Design one blade of a two-bladed folding propeller for a spraying drone. It turns anticlockwise, seen from above. Eight go in each aircraft, 4,000 a year.

The blade swings on a vertical pivot 26.5 mm from the rotor's axis. There it has 7 mm of height between a steel shim below and the flange of a bush above. The bush is 8 mm outside, with a 12 mm flange, and is bonded in.

The next rotor's axis is 638 mm away, with an equal propeller. Folded, the blade must reach a holder that grips it between 229 and 249 mm from the pivot.

At 5,400 rpm the two blades together should give 78 N. The pull at the pivot is the load to watch. They meet spray, grit and the odd stalk, and are replaced in the field, so they must be cheap and alike.

A twisted aerofoil that must be cheap and repeatable is an injection moulding. I choose PA6-GF30 for stiffness and toughness.

The tip lies 274 mm from the pivot. That passes the holder and makes a 601 mm propeller, with about 37 mm to its neighbour. The blade is widest at 53 mm, with 48 mm across in plan at 22°, and falls to 7° at the tip. Over the outer half this is about 225 mm of pitch. Thickness drops from 5.8 to 1.3 mm.

At about 36.5 g, with its centre 131 mm from the rotor's axis, the blade pulls 0.0365 x 0.131 x 565² = 1,530 N. The eye is 22 mm across, 7 mm thick round the bush and 6 mm outside. Its 89 mm² carry 17 MPa.

Lift bends the eye too. Each blade's 39 N acts some 195 mm from the pivot, which on a rigid blade would be 7.6 N m. This blade yields, and the pull takes up most of that. With a slope of 39/1,530 = 0.025 at the root, 6,000 MPa for damp nylon and the eye's second moment of 300 mm⁴, about 0.025 x √(6,000 x 300 x 1,530) = 1,300 N mm is left. On a section modulus of 87 mm³ that adds 15 MPa. The eye thus carries about 32 MPa, a third of the 100 MPa or so at which damp PA6-GF30 breaks. The edge of the bore sees more, so sample blades must be spun above 5,400 rpm before any flies.

The mould fills from the middle of the eye, so no weld line crosses it. Reaming to 8.05 mm then removes the sprue and leaves a glue gap for the bush.

The model, in build123d:

```python
"""Propeller blade CCW."""

import functools
import math
from build123d import *

ROOT_D = 22
ROOT_T = 7
ROOT_BOSS, ROOT_STEP = 13, 0.5  # the eye is thickest round its bush
ROOT_BORE = 8.05
ROOT_CORE, ROOT_GATE = 7.2, 3.8  # the cored hole in the eye, and its floor, through which the blade is filled
ROOT_SEAM = 0.15
BLADE = [(4.5, 9.5, -9.5, 0, 5.8), (15, 10.5, -12, 6, 5.8), (30, 13, -22, 18, 5.2), (53, 16, -32, 22, 4.4), (88, 16, -31, 18, 3.9), (138, 15, -26, 12.5, 3.3),
         (198, 14, -18, 9, 2.6), (248, 13, -13, 7.5, 2), (266, 11, -11, 7, 1.7), (274, 4, -7, 7, 1.3)]
CUT = Mode.SUBTRACT


def tan(a):
    return math.tan(math.radians(a))


def outline(points, radius=0, plane=Plane.XY):
    """A sketch through the points, with rounded corners."""
    ahead = points[1:] + points[:1]
    if sum(a[0] * b[1] - a[1] * b[0] for a, b in zip(points, ahead)) < 0:
        return outline(points[::-1], radius, plane)
    face = Face(Wire.make_polygon(points))
    corners = [Vector(b) for a, b, c in zip(points[-1:] + points, points, ahead) if (Vector(b) - Vector(a)).get_angle(Vector(c) - Vector(b)) > 0.5]
    if radius:
        face = face.fillet_2d(radius, [v for v in face.vertices() if any((Vector(v) - p).length < 0.01 for p in corners)])
    return plane * face


def rod(d, a, b, far_d=None):
    """A cylinder, or a cone, from point to point."""
    run = Vector(b) - Vector(a)
    plane = Plane(a, z_dir=run)
    return Solid.make_cone(d / 2, far_d / 2, run.length, plane) if far_d else Solid.make_cylinder(d / 2, run.length, plane)


def post(d, z0, z1, at=(0, 0), draft=0):
    """An upright pin of diameter d at z0, which narrows toward z1 by its draft."""
    return rod(d, (*at, z0), (*at, z1), d - 2 * abs(z1 - z0) * tan(draft) if draft else None)


def section(points):
    """A half section (radius, z), to revolve about Z."""
    return outline(points, plane=Plane.XZ)


def blade_rows(count=24):
    """BLADE at steps that shorten toward both ends, on curves that pass through its rows and never overshoot them."""
    steps = [math.hypot(b[0] - a[0], a[1] - b[1], a[2] - b[2]) for a, b in zip(BLADE, BLADE[1:])]
    rates = [[(v - u) / h for u, v in zip(a, b)] for a, b, h in zip(BLADE, BLADE[1:], steps)]
    slopes = [rates[0], *([2 * p * q / (p + q) if p * q > 0 else 0 for p, q in zip(a, b)] for a, b in zip(rates, rates[1:])), rates[-1]]
    for i in range(count):
        s, k = sum(steps) * (1 - math.cos(math.pi * (0.15 + 0.7 * i / (count - 1))) / math.cos(0.15 * math.pi)) / 2, 0
        while k < len(steps) - 1 and s > steps[k]:
            s, k = s - steps[k], k + 1
        t, h = s / steps[k], steps[k]
        yield [(1 + 2 * t) * (1 - t) ** 2 * a + t * (1 - t) ** 2 * h * p + t * t * (3 - 2 * t) * b + t * t * (t - 1) * h * q for a, b, p,
               q in zip(BLADE[k], BLADE[k + 1], slopes[k], slopes[k + 1])]


def aerofoil(row, side):
    """Control points of the upper (1) or lower (-1) skin, or of the camber line (0), from the leading edge."""
    x, lead, trail, angle, thick = row
    camber = 0.045 * (lead - trail) * min(angle / 7, 1)
    shape = [(0, 0, 0), (0, 0, 0.55), (0.3, 1.2, 0.75), (0.7, 1.1, 0.3), (1, 0, 0.45 / thick)]
    return [(x, y := lead + u * (trail - lead), y * tan(angle) + bow * camber + side * swell * thick) for u, bow, swell in shape]


def blade_section(row):
    upper, lower = aerofoil(row, 1), aerofoil(row, -1)
    return Wire([Edge.make_bezier(*upper), Edge.make_line(upper[-1], lower[-1]), Edge.make_bezier(*lower[::-1])])


@functools.cache
def blade_moulding():
    """The melt spreads from the middle of the eye, so that no weld line crosses it. Reaming takes out floor and sprue."""
    with BuildPart() as blade:
        add(Solid.make_loft([blade_section(row) for row in blade_rows()]))
        r, h = ROOT_D / 2, ROOT_T / 2
        top = [(0, h), (ROOT_BOSS / 2, h), (ROOT_BOSS / 2 + ROOT_STEP, h - ROOT_STEP), (r - 0.15, h - ROOT_STEP)]
        add(Rot(0, 0, 180) * Solid.revolve(section([*top, (r, ROOT_SEAM), *[(x, -z) for x, z in top[::-1]]]), 360, Axis.Z))
        add(post(ROOT_CORE, h, ROOT_GATE - h, draft=1), mode=CUT)
    return blade.part


@functools.cache
def make_blade_ccw():
    with BuildPart() as blade:
        add(blade_moulding())
        add(post(ROOT_BORE, -ROOT_T, ROOT_T), mode=CUT)
    return blade.part


result = make_blade_ccw()
```
